To centre the travel of a piezo stage, a technician pushes the stack forward or back from outside and then locks the setting. The stage's rear wall has an M5 x 0.5 thread, 4.5 mm long, that ends at the outer face. The hardened flat block to be pushed stands 5 mm inside that face, and it may sit slightly out of square. A lock nut 2.5 mm thick and 8 mm across flats goes on the outside. The push is 370 N steady and about 630 N at worst. A lever multiplies every movement by about five at the table, so setting must be fine, and the screw must not turn while the nut is tightened. It may stand out up to 25 mm. Yearly need: 150.

Half a millimetre a turn is 1.4 µm a degree at the stack and about 7 µm at most at the table, fine enough to set by hand. Thread friction under 370 N asks for about 0.18 N m. On a 9 mm head that means 40 N at the rim, too much for fingers. The fluted head therefore serves for running the screw in, and a socket for a 3 mm hex key does the setting and holds the screw while the nut is locked.

The tip is crowned to 50 mm radius, so a block slightly out of square is still pressed near its middle. Contact pressure is about 710 MPa, and 850 MPa at worst. Tempered 42CrMo4 with at least 750 MPa yield carries that without yielding under the surface.

Crown and thread are turned in one chucking, so they run true to each other. The thread is 9 mm long: 5 mm to the face, 2.5 mm for the nut and the rest to spare. A relief groove ends it before the 7 mm neck. The head is then fluted and broached.

The part in FreeCAD (millimetres):

```python
"""Zero screw, drawn from its tip with z toward the head; the wall's outer face is at z = 5. M5 x 0.5, with a crowned tip and a fluted head. Under preload it takes 0.2 N m: a key turns it, and holds it while the nut is locked."""

import math
import FreeCAD as App
import Part
from FreeCAD import Vector

EDGE_BREAK = 0.3
KNOB_CHAMFER = 0.5
ZERO_D = 5
ZERO_THREAD_L = 9
ZERO_RELIEF_L = 1.3
ZERO_RELIEF_D = 4.2
ZERO_CROWN, ZERO_KEY, ZERO_KEY_DEPTH, ZERO_PILOT_D = 50, 3.05, 3.5, 3.1  # socket for a 3 mm hex key, ISO 2936
ZERO_NECK_D, ZERO_HEAD_D, ZERO_HEAD_L, ZERO_L = 7, 9, 7, 24.5
ZERO_FLUTES, ZERO_FLUTE_D, ZERO_FLUTE_DEPTH = 20, 2.5, 0.2
DOWN = Vector(0, 0, -1)


def holes(body, mouths, into, d, depth):
    """Plain holes from their mouths along a direction."""
    for p in mouths:
        body = body.cut(Part.makeCylinder(d / 2, depth, p, into))
    return body


ZERO_NECK_Z, ZERO_HEAD_Z = ZERO_THREAD_L + ZERO_RELIEF_L, ZERO_L - ZERO_HEAD_L
ZERO_TIP_R = ZERO_D / 2 - 0.4
ZERO_RISE = ZERO_CROWN - math.sqrt(ZERO_CROWN ** 2 - ZERO_TIP_R ** 2)
ZERO_PROFILE = [
    (ZERO_TIP_R, ZERO_RISE), (ZERO_D / 2, ZERO_RISE + 0.4), (ZERO_D / 2, ZERO_THREAD_L), (ZERO_RELIEF_D / 2, ZERO_THREAD_L), (ZERO_RELIEF_D / 2, ZERO_NECK_Z),
    (ZERO_NECK_D / 2 - EDGE_BREAK, ZERO_NECK_Z), (ZERO_NECK_D / 2, ZERO_NECK_Z + EDGE_BREAK), (ZERO_NECK_D / 2, ZERO_HEAD_Z),
    (ZERO_HEAD_D / 2 - KNOB_CHAMFER, ZERO_HEAD_Z), (ZERO_HEAD_D / 2, ZERO_HEAD_Z + KNOB_CHAMFER), (ZERO_HEAD_D / 2, ZERO_L - KNOB_CHAMFER), (ZERO_HEAD_D / 2 - KNOB_CHAMFER, ZERO_L), (0, ZERO_L),
]
ZERO_FLUTE_R = (ZERO_HEAD_D + ZERO_FLUTE_D) / 2 - ZERO_FLUTE_DEPTH
ZERO_FLUTE_AXES = [
    Vector(ZERO_FLUTE_R * math.cos(2 * math.pi * i / ZERO_FLUTES), ZERO_FLUTE_R * math.sin(2 * math.pi * i / ZERO_FLUTES), ZERO_L)
    for i in range(ZERO_FLUTES)
]


def hex_socket(body, af, top, depth):
    r = af / 2 / math.cos(math.pi / 6)
    corners = [Vector(r * math.cos(i * math.pi / 3), r * math.sin(i * math.pi / 3), top) for i in range(6)]
    sketch = Part.Face(Part.makePolygon(corners + corners[:1]))
    return body.cut(sketch.extrude(DOWN * depth))


tip = Vector(0, 0, 0)
points = [Vector(r, 0, z) for r, z in ZERO_PROFILE]
crown_mid = Vector(ZERO_TIP_R / 2, 0, ZERO_CROWN - math.sqrt(ZERO_CROWN ** 2 - (ZERO_TIP_R / 2) ** 2))
crown = Part.Arc(tip, crown_mid, points[0]).toShape()
outline = Part.makePolygon(points + [tip])
profile = Part.Face(Part.Wire([crown] + outline.Edges))

screw = profile.revolve(Vector(0, 0, 0), Vector(0, 0, 1), 360)
screw = holes(screw, ZERO_FLUTE_AXES, DOWN, ZERO_FLUTE_D, ZERO_HEAD_L)
screw = holes(screw, [Vector(0, 0, ZERO_L)], DOWN, ZERO_PILOT_D, ZERO_KEY_DEPTH + 1)
screw = hex_socket(screw, ZERO_KEY, ZERO_L, ZERO_KEY_DEPTH)

result = screw.removeSplitter()
Part.show(result)
```
